We need a cushion for the bottom of a prosthetic thigh socket. It fills the space under the end of the wearer's limb, so that skin never touches the hardware there.

Take the liner's floor as datum. The liner's inside measures 54 × 54 mm at the floor, 71 × 72 mm at 4.6 mm up and 86 × 89 mm at 14 mm up, and is a little longer towards the front. In the middle of the floor stands a round button, 28 mm across and 2.6 mm high, with a domed top. The pad must sit down over it and stay there.

The socket's walls carry the body weight; the limb's end only rests here. Expect sweat, daily washing and bare skin. 5,000 a year.

The pad has to be soft, washable and shaped to the liner, so it is foamed in a closed mould. That gives a smooth skin, which cut foam would not have.

Its outside follows the liner from the floor up and ends in a short rim, 13.6 mm above the floor. The top is dished by just over 4 mm, so the rounded limb end settles in the middle and the rim, 7 mm wide at the back and 11 mm in front and at the sides, stands round it. The rim's outside leans out with the liner. If it went straight up for its last 4.5 mm, it would leave an open groove, at the top nearly 5 mm wide in front, 3 mm at the sides and 1 mm at the back.

A recess underneath copies the button: 28 mm across and 2.6 mm deep. The pad is bonded there. Some 7 mm of foam remain between the button and the lowest point of the dish, so the hard edge is buried.

CAD program (CadQuery, mm):

```python
"""End pad. The liner's floor is at z = 111, and the front is towards -x."""

import math
import cadquery as cq


def sin(degrees):
    return math.sin(math.radians(degrees))


def cos(degrees):
    return math.cos(math.radians(degrees))


def tan(degrees):
    return math.tan(math.radians(degrees))


LIMB = [(111, -27, 27, -27, 27, 2, 2, 0), (112.4, -31.5, 31, -31.3, 31.3, 2, 2, 0), (115.6, -37, 34.2, -36, 36, 2, 2, -1),
        (125, -48, 37.5, -44.5, 44.5, 2, 2, -5), (147, -62.5, 41.5, -52.5, 52.5, 2.1, 2.1, -9), (170, -70.5, 47.5, -57, 57, 2.1, 2.1, -10), (210, -75, 57, -60, 60, 2.2, 2.2, -9),
        (260, -79, 66, -62.3, 62.3, 2.2, 2.2, -7), (300, -81, 73, -64.2, 64.2, 2.2, 2.2, -6), (330, -83, 78, -65.6, 65.6, 2.2, 2.2, -6), (348, -86, 83, -66.5, 68.5, 2.2, 2.2, -6),
        (366, -95, 93, -67.4, 76.5, 2.3, 2.2, -7), (388, -100, 103, -68.5, 77.5, 2.3, 2.2, -8), (420, -104, 110, -70, 78.5, 2.3, 2.2, -9), (462, -108, 114, -72, 80, 2.3, 2.2, -10)]
LINER_FLOOR = LIMB[0][0]
LINER_BUTTON_R, LINER_BUTTON_HEIGHT = 14, 2.6  # the button on the liner's floor
LINER_BUTTON = [(0, LINER_BUTTON_HEIGHT), (7, LINER_BUTTON_HEIGHT, 20), (LINER_BUTTON_R, 1, 0.6), (LINER_BUTTON_R, 0)]
END_PAD_FLOOR, END_PAD_LIP, END_PAD_DISH, END_PAD_X = 120.5, 4.5, 35, -3  # a dished cushion fills the liner's end, and buries the button


def ring(row, count):
    """Points at even steps round one row, as (first axis, across, station)."""
    station, a0, a1, b0, b1, n0, n1, mid = row
    fine = []
    for k in range(721):
        c, s = cos(k / 2), sin(k / 2)
        n, reach = (n1, a1 - mid) if c > 0 else (n0, mid - a0)
        r = (abs(c) ** n + abs(s) ** n) ** (-1 / n)
        fine.append(complex(mid + reach * r * c, (b0 + b1) / 2 + (b1 - b0) / 2 * r * s))
    run = [0]
    for a, b in zip(fine, fine[1:]):
        run.append(run[-1] + abs(b - a))
    points, i = [], 0
    for k in range(count):
        s = run[-1] * k / count
        while run[i + 1] <= s:
            i += 1
        points.append(fine[i] + (fine[i + 1] - fine[i]) * (s - run[i]) / (run[i + 1] - run[i]))
    return [cq.Vector(p.real, p.imag, station) for p in points]


def even(rows, count):
    """Rows at even steps, on curves that pass through the given ones and never overshoot them."""
    steps = [math.hypot(b[0] - a[0], max(abs(v - u) for u, v in zip(a[1:5], b[1:5]))) ** 0.6 for a, b in zip(rows, rows[1:])]
    rates = [[(v - u) / h for u, v in zip(a, b)] for a, b, h in zip(rows, rows[1:], steps)]
    slopes = [rates[0], *([2 * p * q / (p + q) if p * q > 0 else 0 for p, q in zip(a, b)] for a, b in zip(rates, rates[1:])), rates[-1]]
    out = []
    for i in range(count):
        s, k = i * sum(steps) / (count - 1), 0
        while k < len(steps) - 1 and s > steps[k]:
            s, k = s - steps[k], k + 1
        t, h = s / steps[k], steps[k]
        out.append([(1 + 2 * t) * (1 - t) ** 2 * a + t * (1 - t) ** 2 * h * p + t * t * (3 - 2 * t) * b + t * t * (t - 1) * h * q
                    for a, b, p, q in zip(rows[k], rows[k + 1], slopes[k], slopes[k + 1])])
    return out


def lofted(rings):
    return cq.Solid.makeLoft([
        cq.Wire.assembleEdges([cq.Edge.makeSpline(points, periodic=True, parameters=list(range(len(points) + 1)))])
        for points in rings
    ])


def limb_rings():
    """The model's rings; each side has its own width from the middle plane."""
    return [[cq.Vector(p.x, p.y * (y1 / -y0 if p.y > 0 else 1), z) for p in ring((z, x0, x1, y0, -y0, *rest), 28)] for z, x0, x1, y0, y1, *rest in even(LIMB, 48)]


def turned(corners):
    """A solid turned about z, from corners as (radius, height) or (radius, height, fillet)."""
    profile = cq.Workplane("XZ").moveTo(*corners[0][:2])
    for before, corner, after in zip(corners, corners[1:], corners[2:] + corners[:1]):
        if len(corner) == 2:
            profile = profile.lineTo(*corner)
            continue
        p, size = cq.Vector(*corner[:2]), corner[2]
        a, b = ((cq.Vector(*end[:2]) - p).normalized() for end in (before, after))
        half = math.degrees(a.getAngle(b)) / 2
        first, last = (p + way * (size / tan(half)) for way in (a, b))
        middle = p + (a + b).normalized() * (size / sin(half) - size)
        profile = profile.lineTo(first.x, first.y).threePointArc((middle.x, middle.y), (last.x, last.y))
    return profile.close().revolve(360, (0, 0, 0), (0, 1, 0))


dish = turned([(0, END_PAD_LIP), (END_PAD_DISH, END_PAD_LIP), (END_PAD_DISH / 2, 0, 100), (0, 0)])
button = turned([*LINER_BUTTON, (0, 0)])

# The rim leans out with the liner, and leaves no groove. Its last ring lies 0.4 under the top of the dish's cutter
result = (
    cq.Workplane(obj=lofted([points for points in limb_rings() if points[0].z < END_PAD_FLOOR + END_PAD_LIP]))
    .cut(dish.translate((END_PAD_X, 0, END_PAD_FLOOR)))
    .cut(button.translate((0, 0, LINER_FLOOR)))
)
```
